The lowest pivot of a scissor lift needs a housing that joins two arms and turns on a fixed pin. Measure from the lift's middle plane.

- The arms are steel tubes with faces at ±87 and ±125 mm. Each has a 38.5 mm hole with a 2 mm weld bevel.
- The pin is 25 mm and held in two supports, whose inner faces are at ±157.1 mm. These are welded to a chassis, so leave 1.5 mm free at each side.
- Bought bushes, 25 × 28 mm, go in each end. Behind a flange 1.5 mm thick and 35 mm across, they are 15 mm long.
- Each end carries up to 5 kN, down or up, while the arms swing through 61 degrees.
- Both bushes must line up once the arms are welded on.
- 300 a year.

One continuous tube lines up the two bushes better than two short bosses, and it ties the arms together as well. I take thick S355 tube, 38.1 mm outside and 25.4 mm inside. It slips through the arms' holes, welds to them, and already clears the pin along its middle.

The length follows from the supports: 157.1 less 1.5 mm of play and 1.5 mm of bush flange leaves 154.1 mm to each side, 308.2 mm in all. The ends stand 29 mm outside the arms, so the seats lie clear of the welds.

Each end is faced and bored to a 28 mm seat, 16.5 mm deep, with a 0.5 mm lead-in. That leaves 5 mm of wall. The seats are only rough bored at first and finished after welding, which would otherwise pull them out of line. At 5 kN a bush sees 5,000/(25 × 15) = 13 MPa.

The model, in CadQuery:

```python
"""Base sleeve."""

import cadquery as cq

WALL_Y = 173  # the channel that the scissor sinks into, to each side
SLEEVE_D = 38.1
SLEEVE_BORE = 25.4
BUSH_OD, BUSH_L, BUSH_T = 28, 16.5, 1.5  # ISO 3547 flanged bush 25 x 28
SADDLE = (100, 45, 15.88)
SIDE_PLAY = 1.5


def turned(profile):
    """Revolves a closed half section of (radius, z) about z."""
    return cq.Workplane("XZ").polyline(profile).close().revolve(360, (0, 0, 0), (0, 1, 0))


def shaft_section(d, half, lead=1):
    """Outside of a chamfered shaft, centred on z = 0."""
    return [(d / 2 - lead, -half), (d / 2, lead - half), (d / 2, half - lead), (d / 2 - lead, half)]


SADDLE_Y = WALL_Y - SADDLE[2]
BASE_HALF = SADDLE_Y - SIDE_PLAY - BUSH_T


def sleeve_bore(half):
    """Bore of a sleeve with an H7 seat for a bush in each end."""
    seat = [(SLEEVE_BORE / 2, half - BUSH_L), (BUSH_OD / 2, half - BUSH_L), (BUSH_OD / 2, half - 0.5), (BUSH_OD / 2 + 0.5, half)]
    return [(r, -z) for r, z in seat[::-1]] + seat


def sleeve(half, bore):
    return turned(shaft_section(SLEEVE_D, half, 0.5) + bore[::-1])


result = sleeve(BASE_HALF, sleeve_bore(BASE_HALF))
```
